A robot's plastic covers end just above its base plate, where shoes and pallets hit them. This part wraps one end of the robot, holds the covers' foot and backs a bumper rail. It stands on the base plate's rim, the datum for heights. The covers' foot lies on, or up to 2.7 mm inside, a line that in plan, from the middle outward on each side, follows radii of 470 mm over 30°, 186 over 42° and 50 over 18°, with 2 mm straights between, then runs straight along the flank. The flank covers begin 31.5 mm up, and a wheel arch of 104 mm radius must stay free. The bumper's M4 screws lie 10 mm up, on each side at 3.5, 14 and 28° from the middle and, on the flank, 250 mm from the axle. One more M4 screw on each flank lies 26 mm up, 131 mm from the axle. All are held in steel lugs 28 mm wide, welded to the base plate. The bumper's 7 mm lead enters on each flank 215 mm from the axle, also 10 mm up. A foot may press with 800 N. Two per robot, 1,000 a year.

Shoes would soon scrape paint off, so the band is bare stainless steel, 1.5 mm thick. It is cut flat by laser, holes included, and then rolled. The three radii run into each other without a corner, so one strip about 1,160 mm long makes the whole wrap, with no joint to catch on things.

It is 35 mm high. That overlaps the flank covers by 3.5 mm and hides their lower edge. The ends stop 108 mm from the axle, 4 mm short of the wheel arch.

Ten holes take the screws: eight for the bumper rail, and one near each end, higher up, above the rail. They are 5.5 mm for M4, because a rolled strip never lands exactly on a row of threads. An 8 mm hole on each flank passes the bumper's lead.

Near a screw, a foot's push bears straight on the lug that the screw is held in. With those lugs alone, the strip is too weak in between. On each flank 91 mm of it is free, and 800 N spread over that gives 800 × 91 / 12 = 6,070 Nmm with both ends held. On a section of 35 × 1.5² / 6 = 13.1 mm³ that is 460 MPa, or 230 if the bumper rail takes half, and the steel yields at about 210.

So the base plate's designer is asked to weld in ten more lugs behind each band, 28 mm wide and 31 mm high, so that no gap is over 45 mm: on each side one midway between 3.5 and 14°, one midway between 14 and 28°, two round the corner, with their middles 62 and 135 mm along the strip from the 28° screw, and one midway between the flank's two. Each touches the strip, or the cover's foot where that lies between. They only back the strip, so it has no holes for them. A heel 60 mm wide then puts at most 600 N on a gap, and the strip alone bears that at 170 MPa. Only with these lugs does the band stand up to a foot.

CAD program (FreeCAD, mm):

```python
"""Band. Heights count from the floor, 25 below the base plate's rim; the middle of the axle is at x = y = 0."""

import math
import FreeCAD as App
import Part
from FreeCAD import Vector

END_R = 470  # both ends are arcs about the turning axis
BAND_T, BAND_TOP, BAND_END = 1.5, 60, 108  # stainless strip round the foot
BAND_ARCS, BAND_FLAT = [(END_R, 30), (186, 42), (50, 18)], 2  # radius and angle, from the middle outward
BAND_ANGLES, BAND_SCREW_Z = (3.5, 14, 28), 35  # screws of the bumper's rail
BAND_SIDE_SCREWS = [(250, BAND_SCREW_Z), (131, 51)]
BUMPER_LEAD_Y, BUMPER_LEAD_D = 215, 8
GROUND, BASE_T = 20, 5
BASE_TOP = GROUND + BASE_T
CLEAR = {3: 3.4, 4: 4.5, 5: 5.5, 6: 6.6, 8: 9}  # ISO 273
SIDES = (1, -1)  # right, left


def polar(radius, angle, centre=(0, 0)):
    return centre[0] + radius * math.cos(math.radians(angle)), centre[1] + radius * math.sin(math.radians(angle))


def facing(angle, distance=0, height=0, across=0):
    """A point and the outward direction there, turned by angle from straight astern toward the right."""
    x, y = polar(1, angle - 90)
    return Vector(x * distance - y * across, y * distance + x * across, height), Vector(x, y, 0)


def band_line(out=0):
    """The edges of the band's inner face in plan, or of a line that far outside it, on both sides."""
    edges = []
    here, way = (0, -END_R - out), 0
    for k, (radius, angle) in enumerate(BAND_ARCS):
        centre = polar(radius + out, way + 90, here)
        middle = polar(radius + out, way + angle / 2 - 90, centre)
        way += angle
        stop = polar(radius + out, way - 90, centre)
        after = polar(BAND_FLAT if k < 2 else -BAND_END - stop[1], way, stop)
        if k == 0:  # one arc across the middle
            edges.append(Part.Arc(Vector(-stop[0], stop[1], BASE_TOP), Vector(here[0], here[1], BASE_TOP),
                                  Vector(stop[0], stop[1], BASE_TOP)).toShape())
        for s in SIDES:
            a, b, c, d = [Vector(s * x, y, BASE_TOP) for x, y in (here, middle, stop, after)]
            if k > 0:
                edges.append(Part.Arc(a, b, c).toShape())
            edges.append(Part.LineSegment(c, d).toShape())
        here = after
    return edges


BAND_X = max(v.X for e in band_line() for v in e.Vertexes)


def band_plan():
    """The strip between the band's inner and outer faces."""
    edges = band_line(0) + band_line(BAND_T)
    for s in SIDES:
        edges.append(Part.LineSegment(Vector(s * BAND_X, -BAND_END, BASE_TOP),
                                      Vector(s * (BAND_X + BAND_T), -BAND_END, BASE_TOP)).toShape())
    return Part.Face(Part.Wire(Part.sortEdges(edges)[0]))


def band_screws(out):
    """The place and direction of each of the band's screws, that far outside its inner face."""
    return ([facing(s * angle, END_R + out, BAND_SCREW_Z) for s in SIDES for angle in BAND_ANGLES]
            + [facing(s * 90, BAND_X + out, z, -s * y) for y, z in BAND_SIDE_SCREWS for s in SIDES])


def bumper_leads(out):
    return [facing(s * 90, BAND_X + out, BAND_SCREW_Z, -s * BUMPER_LEAD_Y) for s in SIDES]


band = band_plan().extrude(Vector(0, 0, BAND_TOP - BASE_TOP))
for places, d in ((band_screws(-2 * BAND_T), CLEAR[5]), (bumper_leads(-2 * BAND_T), BUMPER_LEAD_D)):
    for point, direction in places:
        band = band.cut(Part.makeCylinder(d / 2, 4 * BAND_T, point, direction))

result = band
Part.show(result)
```
